Please design the piece that keeps a mobile robot's battery in its place on the chassis plate. Datum: the centre of the battery's footprint, on the plate's top face. The pack measures 180 across, 124 fore and aft and 140 high, and weighs 4.9 kg. It is lifted in and out from above by hand, and its leads leave at one end of the 180 length.

Two 25 mm webbing straps cross it, 40 ahead of and behind the centre, and pass down through slots in the chassis plate at ±92 across. The plate offers M5 threads at ±99 across, ±12 fore and aft. Centred under the pack it has a window, 150 across and 110 fore and aft. A motor driver stands 78 ahead. Should the robot fall over, the pack's 48 N bear sideways. It works indoors, on floors that get mopped. 150 a year.

The straps hold the pack down, so the tray only has to locate it and stop it sliding. A U of 1.5 mm mild steel does that: laser-cut, two bends, powder coated against damp.

The walls stand 125 mm apart inside, half a millimetre clear of the pack on each side, and only 30 mm high, so the pack need not be lifted far to come free. The ends stay open for the leads; there the straps hold the pack. Once the robot lies on its front or back, 48 N bear on a wall, at worst near its top: 1.4 N m on a section 214 long, 17 MPa. The landing itself hits harder; the steel yields at 235 MPa, so the wall takes about 13 times the pack's weight before it stays bent.

The floor is 214 mm long, so it reaches past the 180 mm pack and its four screws stay in view. It also closes the plate's window against splashes from below; the pack reaches past the window by 15 mm at each end and 7 mm at each wall, so the plate's rim carries it. Slots of 31 x 4 over those in the chassis let each strap loop round pack, tray and plate together. The walls' upper corners are rounded to 5 mm for the hands.

The part in build123d (millimetres):

```python
"""Battery tray."""

from build123d import *

CLEAR = {3: 3.4, 4: 4.5, 5: 5.5, 6: 6.6, 8: 9}  # clearance holes
PLATE_T = 3
BATTERY = (180, 124, 140)
TRAY_T = 1.5
BATTERY_TRAY_L = 214
BATTERY_TRAY_H = 30
BATTERY_TRAY_SCREWS = [(x, y) for x in (-99, 99) for y in (-12, 12)]
STRAP_W = 25
STRAP_Y = 40
SHEET_T = 2
STATION = (245, 215, 142)
PRINTER = (203, 196, 197)
STRAPPED = {"Battery": (BATTERY[0], BATTERY[2] + TRAY_T, PLATE_T), "Power station": (STATION[0], STATION[2], SHEET_T),
            "Printer": (PRINTER[0], PRINTER[2], SHEET_T)}  # width, height, the plate beneath
HANGING = (Align.CENTER, Align.CENTER, Align.MAX)
CORNERS = [(x, y) for x in (1, -1) for y in (1, -1)]


def holes(plane, points, d, depth):
    """Holes in the piece in hand, from a plane against its normal."""
    with Locations(*[plane.location * Pos(*p) for p in points]):
        Cylinder(d / 2, depth, align=HANGING, mode=Mode.SUBTRACT)


def folded(plane, points, t, width):
    """A bent strip along its middle line, inner radius t, as wide to both sides of the plane."""
    with BuildPart() as strip:
        with BuildSketch(plane):
            with BuildLine():
                FilletPolyline(*points, radius=1.5 * t)
            trace(line_width=t)
        extrude(amount=width / 2, both=True, dir=plane.z_dir)
    return strip.part


def strap_slots(load, y):
    with BuildSketch() as slots:
        with Locations(*[(side * (STRAPPED[load][0] / 2 + 2), y + way * STRAP_Y) for side, way in CORNERS]):
            SlotOverall(STRAP_W + 6, 4, rotation=90)
    return slots.sketch


t, wall = TRAY_T, BATTERY[1] / 2 + 0.5 + TRAY_T / 2
with BuildPart() as tray:
    add(folded(Plane.YZ, [(-wall, BATTERY_TRAY_H), (-wall, t / 2), (wall, t / 2), (wall, BATTERY_TRAY_H)], t, BATTERY_TRAY_L))
    fillet(tray.edges().filter_by(Axis.Y).group_by(Axis.Z)[-1], 5)
    extrude(strap_slots("Battery", 0), t, mode=Mode.SUBTRACT)
    holes(Plane.XY.offset(t), BATTERY_TRAY_SCREWS, CLEAR[5], t)

result = tray.part
```
